We need the front upright at the wheeled end of a patio cart, 10,000 a year. Heights are from the ground.

- The cart's top rests on its upper end at 722 mm. A tongue 47.8 mm wide reaches 46 mm down inside, and an M6 screw enters it through the outer side at 708. The tongue is a channel 14 mm deep, spot-welded to the outer wall.
- A 12 mm axle crosses it front to back at 100. The wheel puts 340 N on the axle, 21 mm in front of the upright.
- On the inner side, the floor pan needs an M6 thread at 92. Shelves need M4 threads at 312 and 497, 10 mm forward of centre, and a drawer channel one at 640, 11 mm behind it.
- On the front, a bottle opener needs M6 threads at 667 and 714.
- A side panel joins the rear face.

There is 50 mm fore and aft. Nobody can reach inside once it's built, and it stands in the rain.

A square tube gives flat faces on all four sides for these neighbours. I take stock S235, 50 x 50 x 0.8 mm. Its 48.4 mm bore leaves the tongue 0.3 mm a side.

The axle sets the wall. With the wheel 21 mm outside and the walls 50 mm apart, the front wall takes 340 x 71 / 50 = 483 N. On 12 x 0.8 mm that is 50 MPa, so no sleeve is needed. The axle holes are 12.5 mm.

A 0.8 mm wall can't hold a tapped thread, and nobody can hold a nut inside. So the threads are rivet nuts, set from outside in three 6 mm holes for M4 and three 9 mm holes for M6. The screw at 708 passes a 7.5 mm hole, which allows for welding error.

The tube runs from 68 to 722 mm, so sawing and drilling in a jig make the whole part. It is powder coated after welding to the side panel.

The model, in FreeCAD:

```python
"""Front left leg."""

import FreeCAD as App
import Part
from FreeCAD import Vector

PLATE_T = 2
HEIGHT = 770
EDGE = 48
LEG = 50
LEG_R = 2
FLOOR = 116
SKIRT = 48
LEG_WALL = 0.8
LEG_TOP = HEIGHT - EDGE
SHELF_PITCH = 185
SHELF_SCREW_Z = 11
SCREW_INSET = 12
PULL_DEPTH = 24
TRAY_Z = 620
RUNNER_SCREW_Z = 20
HANDLE_Z = 733
PLATE_PITCH = 50
LOWER_SCREW_Z = HANDLE_Z - PLATE_PITCH / 2
OPENER_Z = 689
OPENER_SCREWS = (-22, 25)
WHEEL_D = 200
AXLE_HOLE = 12.5
LEFT_LEG_BOTTOM = FLOOR - SKIRT
WIDE = {4: 5, 6: 7.5}  # where bends or welds lie between the holes
RIVET_NUT = {4: (6, 7), 6: (9, 11)}  # body diameter and length as set

SHELF_HOLES = [(15 - LEG / 2, FLOOR + SHELF_PITCH * i + SHELF_SCREW_Z) for i in (1, 2)]
RUNNER_HOLE = (PULL_DEPTH + SCREW_INSET - LEG / 2, TRAY_Z + RUNNER_SCREW_Z)
OPENER_HOLES = [(0, OPENER_Z + z) for z in OPENER_SCREWS]

X = Vector(1, 0, 0)
Y = Vector(0, 1, 0)


def pierce(axis, points, d, depth=PLATE_T):
    """Cutters for holes of one diameter, reaching to both sides of the plane."""
    return [Part.makeCylinder(d / 2, 2 * depth, p - axis * depth, axis) for p in points]


def square_bar(side, height, radius):
    """Upright square bar with rounded corners, standing at the leg's bottom."""
    bar = Part.makeBox(side, side, height, Vector(-side / 2, -side / 2, LEFT_LEG_BOTTOM))
    uprights = [e for e in bar.Edges if e.BoundBox.ZLength > height / 2]
    return bar.makeFillet(radius, uprights)


inner = LEG - 2 * LEG_WALL
length = LEG_TOP - LEFT_LEG_BOTTOM

bore = square_bar(inner, length, LEG_R - LEG_WALL)
leg = square_bar(LEG, length, LEG_R).cut(bore)

# Inner side: shelves, drawer runner and bottom
side_holes = [Vector(LEG / 2, y, z) for y, z in SHELF_HOLES + [RUNNER_HOLE]]
leg = leg.cut(pierce(X, side_holes, RIVET_NUT[4][0]))
leg = leg.cut(pierce(X, [Vector(LEG / 2, 0, FLOOR - SKIRT / 2)], RIVET_NUT[6][0]))

# Front: opener
leg = leg.cut(pierce(Y, [Vector(x, -LEG / 2, z) for x, z in OPENER_HOLES], RIVET_NUT[6][0]))

# Outer side: screw into the tongue
leg = leg.cut(pierce(X, [Vector(-LEG / 2, 0, LOWER_SCREW_Z)], WIDE[6]))

# Axle, through front and rear walls
leg = leg.cut(pierce(Y, [Vector(0, 0, WHEEL_D / 2)], AXLE_HOLE, LEG))

result = leg
Part.show(result)
```
